Two jaws lock a spindle by gripping its 24.8 steel journal from left and right. This is the right one, on the lever's side. Sizes are from the spindle axis, seen along it toward the chuck.

The jaw swings on a fixed 8 mm pin, 7.5 to the right and 19 below. An M6 stud crosses level, 16 above the axis, and draws the two jaws together. Its thrust arrives through a round sleeve, 11 across, that ends 15 right of the axis. A spring 3.7 across, 6.5 above the stud and 4 nearer the chuck, pushes the jaws apart; it reaches 8 right of the axis.

The jaws work in a dry bore, 56 across, in a gap 16.4 long, and each must keep to its own side. A third of a turn of the stud, shared by both jaws, should free the spindle.

Together they must hold 14 N m. The stud pulls 1.3 kN, or 2 kN from a firm hand. The journal must not be scored.

Phenolic laminate grips dry steel with a friction of about 0.25 and does not score it, so the jaw needs no separate lining. It is milled from plate, 16 thick, as a segment 55 across.

The pad reaches from 34° above the axis to 46° below; elsewhere the jaw is relieved. Its middle is 17.7 above the pin, so 1.3 kN at the stud becomes 1.3 × 35 / 17.7 = 2.6 kN on the journal. Two jaws then hold 2 × 0.25 × 2.6 kN × 12.4 = 16 N m. Released, the pad stands about 0.09 off.

The nose comes to 2 from the middle, which leaves 13 of web in front of the sleeve's seat at the stud's height. Lower down the relief thins this web, to 5.7 at the seat's foot; together with the walls beside the seat it sees about 30 MPa in bending at 2 kN, and the laminate stands some 100. That seat is a slot 11.5 wide, open at the top. The spring's pocket is 4 across and 6 deep; set off toward the chuck, it stays out of the middle plies above the stud. The eye is 8.04, an easy fit on the pin, with at least 3 of material round it.

CAD program (OpenSCAD, mm):

```openscad
// Near brake jaw.

$fn = 192;

JOURNAL_D = 24.8;
BRAKE_UP = 16;
BRAKE_D = 55;
BRAKE_W = 16;
BRAKE_NOSE_X = 2;
BRAKE_HEEL_X = 0.25;
BRAKE_RELIEFS = [[5, 21], [-2.5, 21.5]];  // [up, diameter]: they leave a pad from 34 degrees above the axis to 46 below
PIVOT_X = 7.5;
PIVOT_UP = -19;
PIVOT_EYE = 8.04;
BRAKE_STUD_HOLE = 6.6;
SPRING_UP = 6.5;
SPRING_POCKET_D = 4;
SPRING_POCKET_DEPTH = 6;
SPRING_AHEAD = 4;  // toward the chuck, so that the middle plies stay whole above the stud
SLEEVE_SEAT_X = 15;
SLEEVE_SEAT_W = 11.5;
BRAKE_SEAT_LOW = 9.8;
BRAKE_SEAT_R = 3;
BRAKE_TURN = 120;
BRAKE_SWING = BRAKE_TURN / 360 / 2 / (BRAKE_UP - PIVOT_UP);  // of each jaw in radians, with the M6 stud's pitch of 1
eps = 0.01;

// About the spindle's axis, with the brake released: the pad stands off the journal by the jaw's swing.
module brake_jaw_outline() {
    r = BRAKE_D / 2;
    difference() {
        intersection() {
            circle(r);
            polygon([
                [BRAKE_NOSE_X, 2 * r], [BRAKE_NOSE_X, 0], [BRAKE_HEEL_X, 0],
                [BRAKE_HEEL_X, -2 * r], [2 * r, -2 * r], [2 * r, 2 * r]
            ]);
        }
        translate([-PIVOT_UP * BRAKE_SWING, PIVOT_X * BRAKE_SWING])
            circle(d = JOURNAL_D);
        for (relief = BRAKE_RELIEFS)
            translate([0, relief[0]])
                circle(d = relief[1]);
    }
}

// A slot round the stud, open at the top.
module brake_seat(width, r = BRAKE_SEAT_R) {
    end = BRAKE_D / 2 + r;
    offset(r = r)
        offset(delta = -r)
            translate([BRAKE_SEAT_LOW, -width / 2])
                square([end - BRAKE_SEAT_LOW, width]);
}

difference() {
    linear_extrude(BRAKE_W, center = true)
        brake_jaw_outline();

    translate([PIVOT_X, PIVOT_UP, 0])
        cylinder(d = PIVOT_EYE, h = BRAKE_W + 2 * eps, center = true);

    translate([0, BRAKE_UP, 0])
        rotate([0, 90, 0])
            cylinder(d = BRAKE_STUD_HOLE, h = BRAKE_D / 2);

    translate([BRAKE_NOSE_X - eps, BRAKE_UP + SPRING_UP, -SPRING_AHEAD])
        rotate([0, 90, 0])
            cylinder(d = SPRING_POCKET_D, h = SPRING_POCKET_DEPTH + eps);

    translate([SLEEVE_SEAT_X, 0, 0])
        rotate([90, 0, 90])
            linear_extrude(BRAKE_D / 2)
                brake_seat(SLEEVE_SEAT_W);
}
```
